This closes one long side of the base of a mobile fume extractor and holds its inner walls in line. Datum: bottom edge at mid-length; x along, z up.

Requirements:
- Cover the base, 945 long and 356 high.
- Inner walls present flanges for 4 mm rivets: x 0, ±228.6, ±457.2 at z 296; x ±7 at z 65.5, 122, 274.5; x ±464.3 at z 101, 253.5; x ±32, ±260.6 at z 98.5.
- The floor takes M5 screws at x ±38, ±228.5, ±419, z 16.
- Two strap anchors, each pulling up with 200 N, use M4 screws at x ±411.5 and ±460.5, z 343, into a flange behind.
- Up to 12 kPa of vacuum acts between x ±297 above z 111. Two stiffening angles will be welded inside at z 207.
- Visible outside; 600 a year.

Every inner wall already brings its own flange, so this panel needs none. It is a flat 945 × 356 mm blank of 1.21 mm DC01, laser cut, with 1.5 mm corner radii. With no bends, its holes are all placed in one laser set-up, and they hold the inner walls in line.

There are nineteen 4.1 mm holes for the rivets, six of 5.5 mm for the floor screws and four of 4.5 mm for the strap anchors. The anchor screws go on into the flange behind, so the thin panel does not take the 200 N pull alone.

Sheet this thin relies on the inner walls and the two welded angles to resist the vacuum. The angles need no holes, which keeps the vacuum area closed except at riveted seams. Powder coat goes on after the spot welds are dressed, because the outside is in view.

CAD program (build123d, mm):

```python
"""Side panel, drawn flat: the origin is the middle of the bottom edge, x runs along, y up (the brief's z) and z outward from the inner face.
The heights in the constants count from the ground, 128 below the bottom edge."""

from build123d import *

INCH = 25.4
SHEET = 1.21  # 18 gauge
NARROW = 16  # length of the cylinders that cut the holes
RIVET_HOLE = 4.1
CLEAR = {3: 3.4, 4: 4.5, 5: 5.5, 6: 6.6, 8: 9}
BASE_L, BASE_W, SIDE_R = 945, 740, 1.5
BASE_Z, DECK_Z = 128, 484
SIDE_Y = BASE_W / 2
IN_Y = SIDE_Y - SHEET
DECK_RIVET_Z, RIVET_PITCH = 424, 9 * INCH
BEAM_RIVET_X, BEAM_RIVET_Z = 7, (193.5, 250, 402.5)
END_RIVET_X, END_RIVET_Z = 464.3, (229, 381.5)
BULKHEAD_RIVET_X, BULKHEAD_RIVET_Z = 32, 226.5
FLOOR_SCREW_X, FLOOR_SCREW_PITCH, FLOOR_SCREW_Z = 38, 7.5 * INCH, 144
STRAP_X = 436
LOOP_Z = 471
LOOP_PITCH = 49
LOOP_FOOT = 2
REAR = (1, 0, 0)
NEAR = (0, -1, 0)
SIGNS = (-1, 1)
CORNERS = [(sx, sy) for sx in SIGNS for sy in SIGNS]


def seat(point, out):
    """A fastener that bears at point, with its head toward out."""
    return Plane(point, z_dir=out).location


def frame(origin, x_dir, z_dir):
    return Plane(origin, x_dir=x_dir, z_dir=z_dir).location


def twice(*places):
    """These places, and the same after half a turn about z."""
    return [*places, *(Rot(0, 0, 180) * p for p in places)]


def within(outer, inner):
    return [a * b for a in outer for b in inner]


def on_sides(points, y=SIDE_Y):
    """Fasteners at (x, z) and (-x, z) in both side walls."""
    return [seat((x, s * y, z), (0, s, 0)) for s in SIGNS for half_x, z in points for x in sorted({-half_x, half_x})]


SIDE_AT = twice(frame((0, -IN_Y, BASE_Z), REAR, NEAR))
STRAP_AT = [Pos(sx * STRAP_X, 0) * Rot(0, 0, 90 + 90 * sy) for sx, sy in CORNERS]  # -y points outward
LOOP_AT = within(STRAP_AT, [frame((0, -SIDE_Y, LOOP_Z), REAR, NEAR)])
DECK_SIDE_RIVETS = on_sides([(k * RIVET_PITCH, DECK_RIVET_Z) for k in range(3)])
BEAM_SIDE_RIVETS = on_sides([(BEAM_RIVET_X, z) for z in BEAM_RIVET_Z])
END_SIDE_RIVETS = on_sides([(END_RIVET_X, z) for z in END_RIVET_Z])
BULKHEAD_SIDE_RIVETS = on_sides([(BULKHEAD_RIVET_X + k * RIVET_PITCH, BULKHEAD_RIVET_Z) for k in range(2)])
SIDE_RIVETS = DECK_SIDE_RIVETS + BEAM_SIDE_RIVETS + END_SIDE_RIVETS
FLOOR_SCREWS = on_sides([(FLOOR_SCREW_X + k * FLOOR_SCREW_PITCH, FLOOR_SCREW_Z) for k in range(3)])
LOOP_SCREWS = within(LOOP_AT, [Pos(s * LOOP_PITCH / 2, 0, LOOP_FOOT) for s in SIGNS])


def plate(length, width, t, at=(0, 0), radius=0, mode=Mode.ADD):
    with BuildSketch() as outline, Locations(at):
        RectangleRounded(length, width, radius) if radius else Rectangle(length, width)
    extrude(outline.sketch, t, mode=mode)


def pierce(place, fasteners, d):
    """Holes for these fasteners, in the piece that stands at this place."""
    with Locations(*(place.inverse() * p for p in fasteners)):
        Cylinder(d / 2, NARROW, mode=Mode.SUBTRACT)


height = DECK_Z - BASE_Z
with BuildPart() as part:
    plate(BASE_L, height, SHEET, (0, height / 2), SIDE_R)
    pierce(SIDE_AT[0], SIDE_RIVETS + BULKHEAD_SIDE_RIVETS, RIVET_HOLE)
    pierce(SIDE_AT[0], FLOOR_SCREWS, CLEAR[5])
    pierce(SIDE_AT[0], LOOP_SCREWS, CLEAR[4])

result = part.part
```
